The thrust of a ball nut, 680 N at its peak, has to reach a carriage plate that lies parallel to the screw, 18 mm from its axis. The nut's body is 28 mm in diameter; its flange has holes for M5 screws on a 38 mm circle, at 45 degrees to the plate. Measured along the screw from the flange's seat, the plate has four M4 clearance holes at 22 and 34 mm, 16.5 mm to either side of the axis. Fixed parts leave 21 mm beside the axis, where the housing passes a stop block, and 21 mm on the side away from the plate. 480 housings are made a year, for left and right drives alike.

This is a block with two square faces, one for the flange and one for the plate. It starts as 40 mm square bar of 6061-T6 and is milled in two set-ups. The 40 mm width leaves 1 mm at each side; the depth becomes 38 mm, 18 toward the plate and 20 away from it.

The bore is 28.5 mm, looser than the nut. The nut can then centre itself on the screw before its flange is tightened, and the screw is not bent.

Four M5 threads, 12 mm deep, take the flange. The M4 threads for the plate, also 12 mm deep, start beyond the ends of the M5 holes and pass outside the bore. Thrust at 18 mm gives 12 N m, at most about 310 N on each of the worse M4 screws. The block is symmetrical, so it fits both hands.

The model, in CadQuery:

```python
"""Nut housing. The nut's flange seats on z = 0; the carriage plate lies on +y."""

import math
import cadquery as cq

CORE = 6.8
PITCH = {3: 0.5, 4: 0.7, 5: 0.8, 6: 1, 8: 1.25}
TAP_DRILL, RUN_OUT = {3: 2.5, 4: 3.3, 5: 4.2, 6: 5, 8: CORE}, 2  # the drill goes so many pitches deeper than the tap
AXIS_H = 35
DECK_H = 53  # underside of a carriage plate
NUT_D = 28
NUT_FLATS = 40
NUT_CIRCLE = 38
HOUSING_L, HOUSING_BELOW = 40, 20
HOUSING_HOLES = [(x, y) for x in (-16.5, 16.5) for y in (22, 34)]
FLANGE_HOLES = [(NUT_CIRCLE / 2 * math.cos(math.radians(a)), NUT_CIRCLE / 2 * math.sin(math.radians(a))) for a in (45, 135, 225, 315)]


def blind_thread(wp, m, depth):
    return wp.cboreHole(TAP_DRILL[m], m, depth, depth + RUN_OUT * PITCH[m])


LEAD_IN = 0.5
HOUSING_BORE = NUT_D + 0.5  # the nut centres itself on its screw before the flange is tightened
HOUSING_ABOVE, FLANGE_THREAD, DECK_THREAD = DECK_H - AXIS_H, 12, 12

housing = (
    cq.Workplane("XY", origin=(0, -HOUSING_BELOW, 0))
    .box(NUT_FLATS, HOUSING_BELOW + HOUSING_ABOVE, HOUSING_L, centered=(True, False, False))
    .faces("<Z")
    .workplane(origin=(0, 0, 0))
    .cskHole(HOUSING_BORE, HOUSING_BORE + 2 * LEAD_IN, 90)
)
housing = blind_thread(
    housing.faces("<Z").workplane(origin=(0, 0, 0)).pushPoints(FLANGE_HOLES), 5, FLANGE_THREAD
)
housing = blind_thread(
    housing.faces(">Y").workplane(origin=(0, 0, 0)).pushPoints(HOUSING_HOLES), 4, DECK_THREAD
)

result = housing
```
